This cross member closes the nose of a small rover's frame, behind its sliding bumper. Datum: the centre of its front face; positions run sideways from there.

- The corner posts' inner faces stand at ±305.
- Two front panels meet at its mid-height. Their M5 screws are at ±110 and ±245, 11 above and 11 below.
- A floor screws up into its underside with M5 at ±70 and ±235.
- Two rubber pads, M6, at ±95 take the bumper at the end of its stroke: 800 N together.
- Two bumper guides at ±280 have heads of 29.8 diameter that seat 18.5 behind the front face. Their 22 mm shanks go on through.
- Three sensors of 18 diameter at 0 and ±190 come 5 mm past the front face at full stroke. Their 3.5 mm leads run on to the rear.
- Height 50 at most. Outdoors. One a year.

The guides settle the depth: a 20 mm tube with a 1.5 mm wall puts the inside of its back wall exactly 18.5 mm behind the front face. The heads pass through 30 mm holes in front and bear on that wall, and the shanks leave by 22.5 mm holes. A height of 40 mm leaves 5 mm of wall above and below the large holes and takes both rows of panel screws.

The tube is sawn from S235 to 610 mm and drilled. Thin walls hold no thread, so the screw holes are 7 and 9 mm for M5 and M6 rivet nuts. The sensors get 24 mm pockets, with 9 mm lead holes behind.

The weakest section is the middle pocket. The pads give 400 N × 0.21 m = 84 N·m there, and a section modulus of about 555 mm³ remains: 151 MPa, with the ends taken as free. A small hole underneath vents the weld and drains the tube.

CAD program (FreeCAD, mm):

```python
"""Front crease tube, along x. The origin is the tube's centre, so the front face's centre lies at y = -10; z points up."""

import FreeCAD as App
import Part
from FreeCAD import Vector

X, Y, Z = Vector(1, 0, 0), Vector(0, 1, 0), Vector(0, 0, 1)
BOTH = (-1, 1)
VENT = 4.2
NUT_HOLE = {5: 7, 6: 9}
HALF_W = 325
TUBE = 20
WIDE = 40
WALL = 1.5
TUBE_R = 2
IN_W = HALF_W - TUBE
FLOOR_SCREW_Y = (-235, -70, 70, 235)
SEAM_SCREW = 11
SEAM_SCREW_Y = (-245, -110, 110, 245)
SONAR_Y = (-190, 0, 190)
SONAR_POCKET = 24
LEAD_HOLE = 9
STAY_Y = 280
GUIDE_D = 22
GUIDE_HEAD = 30
BUFFER_Y = 95


def rounded_bar(w, h, length, r):
    """Solid bar about the x axis, its long edges rounded."""
    bar = Part.makeBox(length, w, h, Vector(-length / 2, -w / 2, -h / 2))
    return bar.makeFillet(r, [e for e in bar.Edges if e.BoundBox.XLength > length / 2])


def tube(w, h, length, wall=WALL):
    """Rectangular tube about the x axis, w along y and h along z."""
    outer = rounded_bar(w, h, length, TUBE_R)
    inner = rounded_bar(w - 2 * wall, h - 2 * wall, length + 2 * w, TUBE_R - wall)
    return outer.cut(inner)


# each wall: a point on its outside and the direction into the tube
OUTER_WALL = (Y * (-TUBE / 2), Y)
INNER_WALL = (Y * (TUBE / 2), Y * -1)
LOWER_WALL = (Z * (-WIDE / 2), Z)


def wall_holes(d, along, across=0, wall=OUTER_WALL):
    point, normal = wall
    side = normal.cross(X)
    return [Part.makeCylinder(d / 2, 3, point + X * x + side * across, normal) for x in along]


def weld_vent(wall=INNER_WALL):
    return wall_holes(VENT, [0], wall=wall)


holes = []
for s in BOTH:
    holes += wall_holes(NUT_HOLE[5], SEAM_SCREW_Y, s * SEAM_SCREW)
holes += wall_holes(NUT_HOLE[6], (-BUFFER_Y, BUFFER_Y))
holes += wall_holes(NUT_HOLE[5], FLOOR_SCREW_Y, wall=LOWER_WALL)
holes += wall_holes(GUIDE_HEAD, (-STAY_Y, STAY_Y))
holes += wall_holes(GUIDE_D + 0.5, (-STAY_Y, STAY_Y), wall=INNER_WALL)
holes += wall_holes(SONAR_POCKET, SONAR_Y)  # the sonars' tails go in at the end of the stroke
holes += wall_holes(LEAD_HOLE, SONAR_Y, wall=INNER_WALL)
holes += weld_vent(LOWER_WALL)

result = tube(TUBE, WIDE, 2 * IN_W).cut(holes)
Part.show(result)
```
